This is the turning face of a hollow robot joint; the next arm link bolts flat against its front. Sizes in mm, z rearward from that front, angles from one M2.5 thread.

- Ring gear behind: flat face at z 5, Ø50 outside, centring bore Ø37, 1.1 deep. An O-ring in that face, Ø37.7 to 39.9, needs a flat to seal on.
- Threads behind the gear, at z 9.5 on a Ø44 circle: four M2.5 at 90° spacing for this part (heads Ø3.8 × 2.5), and eight M3 at 30, 60, 120, 150, 210, 240, 300 and 330° for the link's screws.
- Cable tube Ø15.54, carried here, front end at z 1.2. A 10 mm bundle passes.
- Lip seal 24 × 30 × 4, carried here at z 1.8 to 5.8. It runs on a spinning nose, Ø24 outside and Ø22.5 inside, from z 2.6.
- 34 N m peak; 1,000 a year.

The link's screws pass through this plate, so it is mostly clamped: 34 N m at 22 mm radius is 1.55 kN, or 193 N for each of eight screws. Aluminium 6061-T6 is enough. It is turned from bar, with rim, pilot and tube seat cut in one chucking so that they share an axis.

The disc is Ø49.8 and 5 mm thick. A Ø36.97 pilot, 0.8 high, centres it in the gear with 0.03 play. The four M2.5 heads sit in pockets 2.6 deep, 0.1 below the face, so the link lies flat. The pockets would break through the rim in sharp corners, so they open to it with 2 mm radii.

From behind, a Ø15.5 seat grips the tube by 0.04. A 1.2 mm lip with a 12 mm hole stops it. Round the seat, an annular groove from Ø20 to Ø30 takes the seal and leaves the nose 0.8 of end clearance.

The model, in FreeCAD:

```python
"""Output plate. Output flange; its back holds the tube, and the lip seal that runs on the cam's nose."""

import math
import FreeCAD as App
import Part
from FreeCAD import Vector

BORE_D = 12
EDGE = 0.3
SMALL_EDGE = 0.2
PILOT_PLAY = 0.03
CLEARANCE = {1.6: 1.8, 2: 2.2, 2.5: 2.7, 3: 3.5}
PLATE_D, PLATE_T, BORE_CHAMFER = 49.8, 5, 0.7
OUTPUT_PCD = 44                         # 8 x M3 in four pairs: the size 14 strain wave unit's output pattern
PLATE_SCREW_ANGLES = range(0, 360, 90)
LOAD_ANGLES = [a for a in range(0, 360, 30) if a not in PLATE_SCREW_ANGLES]
POCKET_R, POCKET_DEPTH, POCKET_MOUTH_R = 3.2, 2.6, 2
PLATE_PILOT_D, PLATE_PILOT_H = 37, 0.8
TUBE_SEAT_D = 15.5
TUBE_Z = 1.2
TUBE_BOSS_D = 20
PLATE_END_Z = PLATE_T + PLATE_PILOT_H
SHAFT_SEAL = (24, 30, 4)
PLATE_SEAL_Z = PLATE_END_Z - SHAFT_SEAL[2]

ORIGIN, Z_AXIS = Vector(0, 0, 0), Vector(0, 0, 1)


def circle_of(pcd, angles):
    """Places on a bolt circle, each turned with its angle."""
    return [App.Placement(ORIGIN, App.Rotation(Z_AXIS, a)) * App.Placement(Vector(pcd / 2, 0, 0), App.Rotation())
            for a in angles]


def section(outside, inside):
    """A turned piece's outside and inside, each from front to rear, as (diameter, z); a third number chamfers that corner."""
    corners, sides = outside + inside[::-1], ([], [])
    for k, (d, z, *chamfer) in enumerate(corners):
        points = [(d, z)]
        if chamfer:
            points = []
            for d1, z1, *_ in (corners[k - 1], corners[(k + 1) % len(corners)]):
                share = chamfer[0] / math.hypot((d1 - d) / 2, z1 - z)
                points.append((d + (d1 - d) * share, z + (z1 - z) * share))
        sides[k >= len(outside)].extend(points)
    return sides[0], sides[1][::-1]


def revolved(points):
    """A closed (diameter, z) profile, turned about the z axis."""
    corners = [Vector(d / 2, 0, z) for d, z in points]
    face = Part.Face(Part.makePolygon(corners + corners[:1]))
    return face.revolve(ORIGIN, Z_AXIS, 360)


def turned(outside, inside):
    """The turned piece between an outside and an inside."""
    out, bore = section(outside, inside)
    return revolved(out + bore[::-1])


def drilled(steps):
    """A stepped hole that runs from z = 0 toward -z: (diameter, depth) along its wall."""
    return revolved([(0, 0), (0, -steps[-1][1])] + [(d, -depth) for d, depth in steps[::-1]])


def sunk(d, mouth, depth):
    return drilled([(mouth, 0), (d, (mouth - d) / 2), (d, depth)])


FLIP = App.Placement(ORIGIN, App.Rotation(Vector(1, 0, 0), 180))
PLATE = ([(PLATE_D, 0), (PLATE_D, PLATE_T, EDGE), (PLATE_PILOT_D - PILOT_PLAY, PLATE_T), (PLATE_PILOT_D - PILOT_PLAY, PLATE_END_Z, EDGE)],
         [(BORE_D, 0, BORE_CHAMFER), (BORE_D, TUBE_Z), (TUBE_SEAT_D, TUBE_Z), (TUBE_SEAT_D, PLATE_END_Z, EDGE)])
PLATE_SEAL_SEAT = ([(SHAFT_SEAL[1], PLATE_SEAL_Z), (SHAFT_SEAL[1], PLATE_END_Z - EDGE), (SHAFT_SEAL[1] + 2 * EDGE, PLATE_END_Z)],
                   [(TUBE_BOSS_D, PLATE_SEAL_Z), (TUBE_BOSS_D, PLATE_END_Z)])


def plate_face():
    """The output face: a disc with four screw pockets that open to the rim."""
    rim_r, pocket_x = PLATE_D / 2, OUTPUT_PCD / 2
    pocket = Vector(pocket_x, 0, 0)

    # Centre of the mouth's rounding, tangent to the rim and to the pocket
    x = ((rim_r - POCKET_MOUTH_R) ** 2 + pocket_x ** 2 - (POCKET_R + POCKET_MOUTH_R) ** 2) / (2 * pocket_x)
    y = math.sqrt((rim_r - POCKET_MOUTH_R) ** 2 - x ** 2)
    centre = Vector(x, y, 0)
    rim = centre * (rim_r / (rim_r - POCKET_MOUTH_R))
    wall = pocket + (centre - pocket) * (POCKET_R / (POCKET_R + POCKET_MOUTH_R))
    toward_corner = (rim - centre) + (wall - centre)
    middle = centre + toward_corner * (POCKET_MOUTH_R / toward_corner.Length)

    def across(p):
        return Vector(p.x, -p.y, 0)

    diagonal = rim_r * math.sqrt(0.5)
    quarter = [
        Part.Arc(across(rim), across(middle), across(wall)).toShape(),
        Part.Arc(across(wall), Vector(pocket_x - POCKET_R, 0, 0), wall).toShape(),
        Part.Arc(wall, middle, rim).toShape(),
        Part.Arc(rim, Vector(diagonal, diagonal, 0), Vector(rim.y, rim.x, 0)).toShape(),
    ]
    edges = [e.rotated(ORIGIN, Z_AXIS, a) for a in PLATE_SCREW_ANGLES for e in quarter]
    return Part.Face(Part.Wire(edges))


plate = plate_face().extrude(Vector(0, 0, POCKET_DEPTH))
plate = plate.makeChamfer(SMALL_EDGE, [e for e in plate.Edges if e.CenterOfMass.z < 0.01])
plate = plate.fuse(turned([(PLATE_D, POCKET_DEPTH)] + PLATE[0][1:], [(TUBE_SEAT_D, POCKET_DEPTH), PLATE[1][-1]])).removeSplitter()

bore = drilled([(BORE_D + 2 * BORE_CHAMFER, 0), (BORE_D, BORE_CHAMFER), (BORE_D, TUBE_Z), (TUBE_SEAT_D, TUBE_Z), (TUBE_SEAT_D, POCKET_DEPTH)])
plate = plate.cut(bore.transformed(FLIP.toMatrix())).removeSplitter()
plate = plate.cut(turned(*PLATE_SEAL_SEAT))

load_hole = sunk(CLEARANCE[3], CLEARANCE[3] + SMALL_EDGE, PLATE_T)
for p in circle_of(OUTPUT_PCD, LOAD_ANGLES):
    plate = plate.cut(load_hole.transformed((p * FLIP).toMatrix()))

screw_hole = Part.makeCylinder(CLEARANCE[2.5] / 2, PLATE_END_Z)
for p in circle_of(OUTPUT_PCD, PLATE_SCREW_ANGLES):
    plate = plate.cut(screw_hole.transformed(p.toMatrix()))

result = plate.removeSplitter()
Part.show(result)
```
